One axle turns both a robot's main track drum and, outside it, a single sprocket as large as the drum's own two, while a 6 mm shaft turns independently through its middle. From the axle's inner end, the drum drives over the first 14 mm and the sprocket over the last 9 of 54 mm. Two 12 × 21 × 5 mm bearings stand at 23.5 to 28.5 and 37 to 42 mm; the first is held in the chassis, the second carries a swinging frame. Both must pass side knocks of 100 N either way. Bushes of 8 mm outside diameter guide the shaft at both ends. The drum has its own bearing 20 mm beyond the inner end. At worst 2.7 N m pass from drum to sprocket, whose chain then pulls with 100 N at 50.5 mm. The drum must slide off by hand. Eight a year.

I turn it from 6061 bar, because it needs two true bearing seats and a bore on one axis. Four flats, 10.5 mm across, are milled on each end to drive the plastic wheels. Over the bush seats they leave a 1.25 mm wall, which sees roughly 15 MPa at 2.7 N m.

A 14.6 mm collar fills the space between the bearings, and a snap ring in an 11.4 mm groove holds each from its other side. So a knock passes either way through the inner rings. The chain's pull puts 100 × 24.5 = 2,450 N mm on the axle at the first bearing, and hardly less in the groove beside it: under 20 MPa.

The seats are 12.01 mm for a light press. Elsewhere the axle is relieved to 11.95 mm, so a bearing slides freely up to its seat. A cone at the inner end leads the flats into the drum. The bore is 6.8 mm, opened to 8 mm for the bushes.

The model, in CadQuery:

```python
"""Hollow axle. Turns drum and flipper sprocket together; the flipper's shaft runs through it. Each bearing is held between the collar and a snap ring.
The flipper is the swinging frame. Z runs outward from the robot's middle, so the axle's inner end is at Z = 62."""

import cadquery as cq

FLIPPER_CHAIN = 112.5
SNUG = 0.01
SLIP = 0.05
B6801 = (12, 21, 5)
SNAP_GROOVE = (11.4, 1.1)
THIN_PLATE = 1.5
PANEL_IN = 90.5
TUBE_SPAN = (62, 116)
TUBE_BORE = 6.8
TUBE_COLLAR = 14.6
TUBE_FLATS = 10.5
FLAT_ENDS = (76.5, 107)
TUBE_D, TUBE_NOSE, TUBE_LEAD = B6801[0] - SLIP, 10, 1.5  # the axle is relieved up to its two seats, and a cone leads its flats into the drum
CHASSIS_BEARING = PANEL_IN - B6801[2]
BUSH_D = 8
BUSH_SEAT = 7
FRAME_HALF = 15
FLIPPER_BEARING = FLIPPER_CHAIN - FRAME_HALF + THIN_PLATE


def level(z):
    return cq.Workplane("XY", origin=(0, 0, z))


def turned(points):
    """Revolves a profile of (radius, z) about an upright axis."""
    return cq.Workplane("XZ").polyline(points).close().revolve(360, (0, 0, 0), (0, 1, 0))


SNAP_GROOVES = (CHASSIS_BEARING - SNAP_GROOVE[1], FLIPPER_BEARING + B6801[2])  # where each begins

(z0, z1), r, journal, lead = TUBE_SPAN, TUBE_D / 2, (B6801[0] + SNUG) / 2, 0.3
axle = (
    turned([(0, z0), (TUBE_NOSE / 2, z0), (r, z0 + TUBE_LEAD), (r, z1 - lead), (r - lead, z1), (0, z1)])
    .union(level(CHASSIS_BEARING).circle(journal).extrude(SNAP_GROOVES[1] - CHASSIS_BEARING))
    .union(level(PANEL_IN).circle(TUBE_COLLAR / 2).extrude(FLIPPER_BEARING - PANEL_IN))
)
for z in SNAP_GROOVES:
    axle = axle.cut(level(z).circle(TUBE_COLLAR / 2).circle(SNAP_GROOVE[0] / 2).extrude(SNAP_GROOVE[1]))

# The bore, with a bush seat and a lead-in chamfer at each mouth
axle = axle.cut(
    turned([
        (0, z0),
        (BUSH_D / 2 + lead, z0),
        (BUSH_D / 2, z0 + lead),
        (BUSH_D / 2, z0 + BUSH_SEAT),
        (TUBE_BORE / 2, z0 + BUSH_SEAT),
        (TUBE_BORE / 2, z1 - BUSH_SEAT),
        (BUSH_D / 2, z1 - BUSH_SEAT),
        (BUSH_D / 2, z1 - lead),
        (BUSH_D / 2 + lead, z1),
        (0, z1),
    ])
)

for end, stop in zip(TUBE_SPAN, FLAT_ENDS):
    axle = axle.cut(level(end).circle(2 * r).rect(TUBE_FLATS, TUBE_FLATS).extrude(stop - end))

result = axle
```
